We need the lengthwise bars of a greenhouse robot's box frame: four per robot, 40 a year, and one piece should serve all four places. Each bar spans the 500 mm between two corner posts and lies flush with them. The posts are 25 mm square, with a slot down each face: 6.2 mm wide at the mouth, lips 2 mm thick, 13.8 mm wide behind them. A 4.5 mm hole through each post lines up with the bar's axis, for a hex key.

Other things fasten along the bar with M5 screws. Measured from the front post, a wheel bracket sits underneath at 15, 40 and 65 mm, a floor above at 105, 275 and 445, and a panel outside at 19 and 46, or at 454 and 481 on the upper bars. Corner brackets sit inside, with a screw at 483 on every bar, and at 152, 211 and 301 on the upper bars, where they hold two cross members. Take 340 N upward from the wheel bracket. The air is damp.

Fixings land on different faces and at different places, so a drilled bar would need several versions. Slotted 25 mm profile in 6063 takes an M5 slot nut anywhere on all four sides, and one length serves every position. It is sawn to 500 mm and anodised against the damp.

The ends need no brackets of their own to meet the posts. The profile's 4.2 mm core is already the tapping size for M5, so each end is tapped 14 mm deep. A screw's head slides into the post's slot, and a key through the post tightens it. A 12 mm screw loses 2 mm in the lip and enters the core by 10, which leaves 4 mm spare.

If the whole 340 N hung on the furthest bracket screw, the bending moment would be 340 × 65 × 435 / 500 = 19 N m. The section modulus is about 1.2 cm³, so the stress is 16 MPa.

The model, in FreeCAD:

```python
"""Side rail."""

import FreeCAD as App
import Part
from FreeCAD import Vector

P = 25
SLOT_W, SLOT_LIP, SLOT_ROOM, SLOT_KNEE, SLOT_DEEP, SLOT_FLOOR = 6.2, 2, 13.8, 4.5, 7.5, 7.8
CORE_D, CORNER_VOID, CORNER_VOID_AT, PROFILE_EDGE = 4.2, 3.5, 9.7, 1.5
CORE_TAP = 14  # tapped core
BOX_L = 550

length, ends = BOX_L - 2 * P, (0, 1)

piece = Part.makeBox(P, P, length, Vector(-P / 2, -P / 2, 0))
piece = piece.makeFillet(PROFILE_EDGE, [e for e in piece.Edges if e.BoundBox.ZLength > length / 2])

half = [(P / 2, SLOT_W / 2), (P / 2 - SLOT_LIP, SLOT_W / 2), (P / 2 - SLOT_LIP, SLOT_ROOM / 2), (P / 2 - SLOT_KNEE, SLOT_ROOM / 2), (P / 2 - SLOT_DEEP, SLOT_FLOOR / 2)]
points = [Vector(u, v, 0) for u, v in half + [(u, -v) for u, v in half[::-1]]]
slot = Part.Face(Part.makePolygon(points + points[:1])).extrude(Vector(0, 0, length))
for i in range(4):
    piece = piece.cut(slot.rotated(Vector(0, 0, 0), Vector(0, 0, 1), 90 * i))

piece = piece.cut(Part.makeCylinder(CORE_D / 2, length))
for x in (-CORNER_VOID_AT, CORNER_VOID_AT):
    for y in (-CORNER_VOID_AT, CORNER_VOID_AT):
        piece = piece.cut(Part.makeCylinder(CORNER_VOID / 2, length, Vector(x, y, 0)))

for end in ends:
    piece = piece.cut(Part.makeCylinder(5 / 2, CORE_TAP, Vector(0, 0, end * length), Vector(0, 0, 1 - 2 * end)))

result = piece.removeSplitter()
Part.show(result)
```
